- Holds the lower bearings of an upright hand-drive shaft and lets its friction wheel be sprung against a track.
- Datum: the wheel's upper face, heights upward. The wheel's middle is 4.5 below it.
- Housing: a 28 bore from 6 to 62, then a counterbore of 33 up to 66, closed by a bolted flange whose 21.9 spigot reaches down to 63.
- Bearings 6900, outside 22 and 6 wide, at 9 to 15 and 48 to 54. The wheel's nose, 12.5 across, comes up to the lower one.
- A spring plunger, 13.9 across, pushes sideways at 19 with 630 N. The wheel should get about 400 N and be free to move by 0.4.
- 20 a year.

A sliding bearing block would need guides; a sleeve that rocks needs only one short seat. I put a land 4 long near the top, 27.97 across, and relieve everything below it to 27.2. The sleeve pivots at about 60. The plunger is 41 below that and the wheel 64.5, so 630 × 41 / 64.5 = 400 N. The relief lets the wheel move by about 0.49.

A 32 flange, 3.7 thick in its 4 deep recess, keeps the sleeve from dropping and leaves 0.3 for rocking. A gap of 0.1 is too little: the flange jams across its 32 once the wheel has moved 0.1 × 64.5 / 32 = 0.2 from upright, half of the 0.4 it needs. The gap of 0.3 allows 0.6, and the relief sets the limit. The bore is 21.99 to grip the bearings and runs straight from the flange, so both go in from above and the spigot enters too. A 2 mm lip with a 17 hole stops the lower ring and clears the wheel's nose. It is turned from C45; land and bearing seat are ground.

The model, in CadQuery:

```python
"""Drive sleeve."""

import cadquery as cq

PLATE_TOP = 300
SMALL_D = 22
PRESS = 0.02
SLIP = 0.03
SMALL_SEAT = SMALL_D - PRESS / 2
DRIVE_IN = 9
DRIVE_HOLE = 17
ROCK = 0.4
ROCK_LAND = 4
SLEEVE_D, SLEEVE_FLANGE, SLEEVE_LIP = 28, (32, 4), 2
BASE_GAP, BASE_H = 5, 60
BASE_Z = PLATE_TOP + BASE_GAP
DECK = BASE_Z + BASE_H
GUIDE_Z = PLATE_TOP - 1

SLEEVE_TOP, SLEEVE_BODY = DECK - GUIDE_Z - 0.3, SLEEVE_D / 2 - ROCK  # the gap over the flange lets the sleeve rock
SLEEVE_NECK = DECK - GUIDE_Z - SLEEVE_FLANGE[1]
SLEEVE_PROFILE = [
    (DRIVE_HOLE / 2, DRIVE_IN - SLEEVE_LIP),
    (SLEEVE_BODY - 0.5, DRIVE_IN - SLEEVE_LIP),
    (SLEEVE_BODY, DRIVE_IN - SLEEVE_LIP + 0.5),
    (SLEEVE_BODY, SLEEVE_NECK - ROCK_LAND - 1),
    ((SLEEVE_D - SLIP) / 2, SLEEVE_NECK - ROCK_LAND),
    ((SLEEVE_D - SLIP) / 2, SLEEVE_NECK),
    (SLEEVE_FLANGE[0] / 2, SLEEVE_NECK),
    (SLEEVE_FLANGE[0] / 2, SLEEVE_TOP),
    (SMALL_SEAT / 2 + 0.5, SLEEVE_TOP),
    (SMALL_SEAT / 2, SLEEVE_TOP - 0.5),
    (SMALL_SEAT / 2, DRIVE_IN),
    (DRIVE_HOLE / 2, DRIVE_IN),
]

result = cq.Workplane("XZ").polyline(SLEEVE_PROFILE).close().revolve(360, (0, 0, 0), (0, 1, 0))
```
